Behind a servo motor sits a position sensor that must stay dry. This part closes over it and carries its plug connection. Measure depths (mm) rearward from the joint with the motor's rear shield.

- Rear shield: a 67.2 spigot, 6 long, with an O-ring of 1.2 cord, and four M3 threads, 7.5 deep, on an 84 circle, 30° off the plug side and every 90°.
- Sensor: 65 across down to 12 deep, 60 across beyond. With its wires it ends at 26.
- Signal receptacle: flange 24 square, M3 screws on an 18 square, body 14 across behind the flange. It faces sideways, centre 15.5 deep; its solder tails reach 6.7 inward from its seat and must clear the sensor.
- Room behind the joint: 45.
- IP67, coolant spray, knocks from tools.
- Volume: 20,000 a year.

IP67 and stray knocks call for a stiff metal shell with a true sealing bore, so this is an A380 die casting with a machined foot.

The shell is 72.6 mm across with walls of about 3 mm. Inside it is 66.4 mm at the mouth and narrows with draft, which still passes the 65 mm of the sensor. It is 27 mm deep inside and 30 mm outside.

The mouth is bored to 67.2 mm, 6.3 mm deep, so that the foot lands on the joint face before the spigot bottoms. A foot 3.5 mm thick with four ears takes the M3 screws outside the O-ring.

The receptacle needs a flat face. A pad about 27 mm wide is milled 41 mm from the axis. There the solder tails end more than 4 mm outside the sensor's 60 mm, and the wall is thick enough for blind M3 threads 5.8 mm deep. A slide in the die cores the round opening.

The part in build123d (millimetres):

```python
"""Encoder cover.

z runs forward along the motor's axis, and the joint with the rear shield lies at z = -88.5: a depth d is at z = -88.5 - d.
x points from the axis to the signal receptacle.
"""

import functools
import math
from build123d import *

Z_END = -118.5
STOCK = 0.4  # left on cast faces that are machined
CORNER = 0.4  # turned inside corners
CORE_DRAFT = 1.6
BOSS_DRAFT = 2
CAST_FILLET = 1.5
SPIGOT_L = 6
SPIGOT_AIR = 0.3
RIB_DRAFT = 3
COVER_D = 72.6
COVER_DRAFT = 1
COVER_EDGE_R = 2
COVER_SEAT_D = 67.2
COVER_RING_D = 80
COVER_BORE = COVER_SEAT_D - 2 * STOCK
COVER_END_T = 3
COVER_FOOT_T = 3.5
COVER_PCD = 84
COVER_ANGLE = 30
COVER_EAR_D = 8
Z_COVER = -88.5
M3_HOLE = 3.4
SIGNAL = dict(flange=24, holes=18, thick=2.2, barrel=16, high=14, mouth=13.4, rear=14, deep=4, insert=12, face=4, pin=1, cup=1.6, tail=7.5, port=15)
SLIDE_L = 30
SIGNAL_PAD = 41
SIGNAL_PAD_W = 26
Z_SIGNAL = -104
SIGNAL_THREAD = 5.8
PITCH = {3: 0.5, 4: 0.7, 5: 0.8, 6: 1, 8: 1.25}
DRILL_PAST = {3: 1, 4: 1.3, 5: 2.4, 8: 4}  # tap drill beyond the thread
DRILL_POINT = 140
BOTTOM = (Align.CENTER, Align.CENTER, Align.MIN)
TOP = (Align.CENTER, Align.CENTER, Align.MAX)


def polar(radius, angle):
    return radius * math.cos(math.radians(angle)), radius * math.sin(math.radians(angle))


def ring_of(pcd, count, start):
    return [polar(pcd / 2, start + 360 * k / count) for k in range(count)]


def square_of(side, u=0, v=0):
    return [(u + a * side / 2, v + b * side / 2) for a, b in ((1, 1), (-1, 1), (-1, -1), (1, -1))]


def lean(length, draft):
    return abs(length) * math.tan(math.radians(draft))


def forward(z):
    return Plane.XY.offset(z)


def rearward(z):
    return Plane((0, 0, z), x_dir=(1, 0, 0), z_dir=(0, 0, -1))


COVER_HOLES = ring_of(COVER_PCD, 4, COVER_ANGLE)
SIGNAL_HOLES = square_of(SIGNAL["holes"], 0, Z_SIGNAL)


def outline(points):
    """A closed sketch through (u, v) or (u, v, corner radius)."""
    with BuildSketch() as sketch:
        Polygon(*[p[:2] for p in points], align=None)
        for u, v, radius in (p for p in points if len(p) == 3):
            fillet(sketch.vertices().sort_by_distance((u, v, 0))[0], radius)
    return sketch.sketch


def section(points):
    """Half of a round shape, through (r, z) or (r, z, corner radius)."""
    return Plane.XZ * outline(points)


def bore_section(path):
    """What a lathe takes out between a path and the axis."""
    return section([*path, (0, path[-1][1]), (0, path[0][1])])


def tapped(d, depth):
    """A blind tapped hole that runs from z = 0 downward."""
    core, end = (d - PITCH[d]) / 2, depth + DRILL_PAST[d]
    with BuildPart() as hole:
        revolve(section([(0, 0), (d / 2, 0), (d / 2, -depth), (core, -depth), (core, -end), (0, -end - lean(core, 90 - DRILL_POINT / 2))]), Axis.Z)
    return hole.part


def recess_path(d, z_joint, way):
    """The seat for a spigot."""
    r, floor = d / 2, z_joint + way * (SPIGOT_L + SPIGOT_AIR)
    return [(r + 0.6, z_joint - way * 0.8), (r, z_joint + way * 0.8), (r, floor, CORNER), (r - 1.5, floor)]


COVER_SEAT_PATH = recess_path(COVER_SEAT_D, Z_COVER, -1)
Z_COVER_PARTING = Z_COVER + STOCK


def signal_port():
    """The cored opening for the encoder's receptacle."""
    r, inside = SIGNAL["port"] / 2, SIGNAL_PAD - COVER_BORE / 2 + 3
    with BuildPart() as port:
        with Locations(Plane((SIGNAL_PAD - inside, 0, Z_SIGNAL), z_dir=(1, 0, 0))):
            Cone(r - lean(inside, BOSS_DRAFT), r + lean(SLIDE_L, BOSS_DRAFT), inside + SLIDE_L, align=BOTTOM)
    return port.part


@functools.cache
def encoder_cover_casting():
    z_inside = Z_END + COVER_END_T
    with BuildPart() as cover:
        revolve(section([(0, Z_COVER_PARTING), (COVER_D / 2, Z_COVER_PARTING), (COVER_D / 2 - lean(Z_END - Z_COVER, COVER_DRAFT), Z_END, COVER_EDGE_R), (0, Z_END)]), Axis.Z)
        # Foot with four ears, and the receptacle's pad
        for (x, y), d in [((0, 0), COVER_RING_D), *[(spot, COVER_EAR_D) for spot in COVER_HOLES]]:
            with Locations((x, y, Z_COVER_PARTING)):
                Cone(d / 2 - lean(COVER_FOOT_T + STOCK, RIB_DRAFT), d / 2, COVER_FOOT_T + STOCK, align=TOP)
        with BuildSketch(rearward(Z_COVER_PARTING)):
            with Locations((SIGNAL_PAD + 1, 0)):
                RectangleRounded(SIGNAL_PAD_W / 2, SIGNAL_PAD_W + 2, CAST_FILLET, align=(Align.MAX, Align.CENTER))
        extrude(amount=Z_COVER_PARTING - Z_END, taper=COVER_DRAFT)
        revolve(bore_section([(COVER_BORE / 2, Z_COVER_PARTING), (COVER_BORE / 2 - lean(Z_COVER_PARTING - z_inside, CORE_DRAFT), z_inside, CAST_FILLET), (1, z_inside)]), Axis.Z, mode=Mode.SUBTRACT)
        add(signal_port(), mode=Mode.SUBTRACT)
    return cover.part


with BuildPart() as cover:
    add(encoder_cover_casting())
    split(bisect_by=forward(Z_COVER), keep=Keep.BOTTOM)
    revolve(bore_section(COVER_SEAT_PATH), Axis.Z, mode=Mode.SUBTRACT)
    split(bisect_by=Plane.YZ.offset(SIGNAL_PAD), keep=Keep.BOTTOM)
    with Locations(*COVER_HOLES):
        Hole(M3_HOLE / 2)
    with Locations(*[Location((SIGNAL_PAD, y, z), (0, 90, 0)) for y, z in SIGNAL_HOLES]):
        add(tapped(3, SIGNAL_THREAD), mode=Mode.SUBTRACT)

result = cover.part
```
